Each vehicle has two identical pinions on gearmotor shafts, one for its lift and one for its turntable. Something must keep each pinion on its shaft, so 4,000 pieces a year.

Measure from the pinion's outer end face. The bore is 16 mm with a 0.5 chamfer, and the face around it is at least 29 mm across. A keyway 5 mm wide runs out through this face and reaches 10.3 mm from the axis. The shaft ends 2 mm inside the bore and has an M5 thread, 12.5 deep. On the lift a fixed plate lies 5 mm beyond the face. On the turntable a turning ring lies 6 mm beyond it, and the piece must run inside a 25 mm hole in a sheet lid.

The teeth are straight and give no thrust, so only the pinion's weight and vibration act. Speeds reach 300 rpm, in light grease.

The shaft stops short of the pinion's face, so a disc across the bore presses on the pinion alone and clamps it against the shaft's shoulder. A 22 mm disc covers the bore's chamfer with 2.5 mm to spare and the keyway's corners with 0.4 mm, and runs with 1.5 mm round it in the lid's hole.

Its thickness comes from the tighter of the two places. At 4 mm it leaves 1 mm to the fixed plate on the lift, and 2 mm to the ring on the turntable. No screw head may stand proud there, so the hole is countersunk for M5. The head sinks in fully, and an M5 × 16 still reaches 10 mm into the shaft.

S235 is ample with no thrust. The discs are cut by laser, drilled and countersunk, then tumbled and zinc plated.

The part in build123d (millimetres):

```python
"""Pinion washer."""

from build123d import *

CLEAR = {3: 3.4, 4: 4.5, 5: 5.5, 6: 6.6, 8: 9}
SUNK_HEAD = 2.24  # ISO 10642 head, in diameters
UP = (Align.CENTER, Align.CENTER, Align.MIN)
PINION_WASHER = (22, 4)


def countersunk(d, depth=None):
    CounterSinkHole(CLEAR[d] / 2, SUNK_HEAD * d / 2, depth, 90)


def end_washer(screw, d, thickness):
    with BuildPart() as washer:
        Cylinder(d / 2, thickness, align=UP)
        with Locations((0, 0, thickness)):
            countersunk(screw)
    return washer.part


result = end_washer(5, *PINION_WASHER)
```
